Middle member of a robotic finger, between two hinges. Datum: the hinge nearer the palm; y toward the fingertip, x toward the back of the hand.

- Hinges at (0, 0) and (0, 35.5). Each is a 4.96 mm bush fixed to the neighbouring plate, with a 9.5 flange on one side of this part and a 6.2 screw collar on the other, 4.8 apart. This part must turn freely.
- A strut folds the finger through a shoulder screw at (2, −13), M2 thread, reaching 4.7 in, with up to 29 N.
- The fingertip works from −9° to 51°. Its heel sweeps a radius of 9.2 about the outer hinge, in the layer on the flange side. If forced back, it must be stopped before its link goes over centre.
- Four fingers together carry 500 g by a handle.

900 a year.

The gap of 4.8 between flange and collar suits 4.5 mm sheet with 0.3 of end play, so I laser-cut this from acrylic and ream both hinge holes to 5, which leaves 0.04 on the bush. They are chamfered on the side where the bush enters.

The plate runs on past the inner hinge as a tail, which gives the strut a lever of 13 mm. Its screw is tapped straight into the acrylic: 4.5 mm is more than two diameters of M2 thread. There are 3 mm of acrylic between that hole and the tail's end.

For the stop I drill a 2.2 mm hole at (−0.5, 25.5), 10 mm from the outer hinge. An M2 screw there, with a nut 4 mm across, reaches in to 8 mm, and the heel at 9.2 lands on it. The outline narrows between the hinges, and its outer end is rounded.

CAD program (CadQuery, mm):

```python
"""Middle phalanx."""

import cadquery as cq

SHEET = 4.5  # black cast acrylic
M2 = 2
CLEAR = {M2: 2.2}
PIVOT_HOLE, PIVOT_CHAMFER = 5, 0.2
LENGTH = 35.5
STRUT, STOP = (2, -13), (-0.5, 25.5)
CORNERS = [(-2, -17, 3.5), (6, -17, 3.5), (7, 0, 30), (5.3, 16, 60), (7.3, 42.5, 6.3), (-7.3, 42.5, 6.3), (-6.3, 18, 60), (-8, -1, 12)]

plate = cq.Workplane("XY").polyline([c[:2] for c in CORNERS]).close().extrude(SHEET)
for x, y, radius in CORNERS:
    plate = plate.edges("|Z").edges(cq.selectors.NearestToPointSelector((x, y, SHEET / 2))).fillet(radius)

result = (
    plate.faces(">Z").workplane(origin=(0, 0, 0))
    .pushPoints([(0, 0), (0, LENGTH)]).cskHole(PIVOT_HOLE, PIVOT_HOLE + 2 * PIVOT_CHAMFER, 90)
    .pushPoints([STOP]).hole(CLEAR[M2])
    .pushPoints([STRUT]).hole(M2)
)
```
